A small gearmotor pushes a rod 18 mm forward against the sea; this part turns its rotation into thrust. Positions are in mm along the axis, rearward.
- The nut is bronze, threaded to suit, up to 8 mm across. With the rod home its thread runs from 53 to 87, and the first two turns are run-out that the screw may not enter.
- Two angular-contact bearings, 10 x 19 x 5, lie at 92 to 102. A locknut, M10 x 0.75 and 4 thick, clamps them from the front at 88.
- The gearmotor's 6 mm shaft reaches forward to 98, with a flat 2.5 from its axis. An opening above gives a key access at 105.
- Behind the bearings there is room 15.5 across, to 109. From 107 on, the heads of the gearmotor's four screws narrow it to 14.2.
- Thrust 1,315 N, torque 1.6 N m. With no power, 470 N must not turn it back. 60 a year.

Holding 470 N without power rules out a steep thread. Tr8 x 1.5 has a slope of 1.5 / (π x 7.25) = 0.066, well below greased steel on bronze, so it locks.

The tip is at 56, two pitches behind the start of the nut's thread. With the rod run out, 12 mm of full thread is still engaged: eight turns of about 17 mm² each, or roughly 10 MPa.

The weakest section is the 6 mm relief between thread and journal. It sees 1,315 / 28.3 = 46 MPa of compression and 38 MPa of torsion, easy for 42CrMo4.

The 10 mm journal carries locknut and bearings against a 13 mm head. The motor's shaft enters a 6 mm socket, 11.5 mm deep, that runs on under the bearings and saves length. An M4 set screw through the head's 3.5 mm wall, at 105, bears on the flat. Thread, journal and socket are turned on one axis, which keeps them true.

CAD program (FreeCAD, mm):

```python
"""Lead screw."""

import math
import FreeCAD as App
import Part
from FreeCAD import Vector

LEAD_IN = 0.5
SCREW_D = 8
SCREW_TIP = 56
THRUST_BEARING = (10, 19, 5)
THRUST_Z = 92
THRUST_END = THRUST_Z + 2 * THRUST_BEARING[2]
LOCK_T = 4
SCREW_HEAD_D, SCREW_END, SCREW_SOCKET_Z, SET_SCREW_Z, SET_SCREW_D = 13, 108.5, 97, 105, 4
SMALL = dict(shaft=(6, 14))


def contour(*corners):
    """Points (d, z) from corners (d, z) or (d, z, chamfer); a chamfered corner stands between a face and a diameter."""
    points = []
    for k, (d, z, *cut) in enumerate(corners):
        if not cut:
            points.append((d, z))
            continue
        for other in (corners[k - 1], corners[k + 1]):
            run = math.hypot((other[0] - d) / 2, other[1] - z)
            points.append((d + (other[0] - d) * cut[0] / run, z + (other[1] - z) * cut[0] / run))
    return points


def half_section(outside, inside):
    points = [Vector(d / 2, 0, z) for d, z in [*outside, *inside[::-1]]]
    return Part.Face(Part.makePolygon(points + points[:1]))


LOCK_Z, JOURNAL_D = THRUST_Z - LOCK_T, THRUST_BEARING[0]
SCREW_RELIEF = (6, LOCK_Z - 2.5)
SCREW_OUTSIDE = contour((6, SCREW_TIP), (SCREW_D, SCREW_TIP + 1), (SCREW_D, SCREW_RELIEF[1]), SCREW_RELIEF, (SCREW_RELIEF[0], LOCK_Z),
                        (JOURNAL_D, LOCK_Z, LEAD_IN), (JOURNAL_D, THRUST_END),
                        (SCREW_HEAD_D, THRUST_END, 0.3), (SCREW_HEAD_D, SCREW_END - 0.3), (SCREW_HEAD_D - 0.6, SCREW_END))
SCREW_SOCKET = [(0, SCREW_TIP), (0, SCREW_SOCKET_Z), (SMALL["shaft"][0], SCREW_SOCKET_Z),
                (SMALL["shaft"][0], SCREW_END - LEAD_IN), (SMALL["shaft"][0] + 2 * LEAD_IN, SCREW_END)]

part = half_section(SCREW_OUTSIDE, SCREW_SOCKET).revolve(Vector(0, 0, 0), Vector(0, 0, 1), 360)
# The set screw hole runs from the socket out through one side of the head
part = part.cut(Part.makeCylinder(SET_SCREW_D / 2, SCREW_HEAD_D, Vector(0, 0, SET_SCREW_Z), Vector(0, 1, 0)))

result = part
Part.show(result)
```
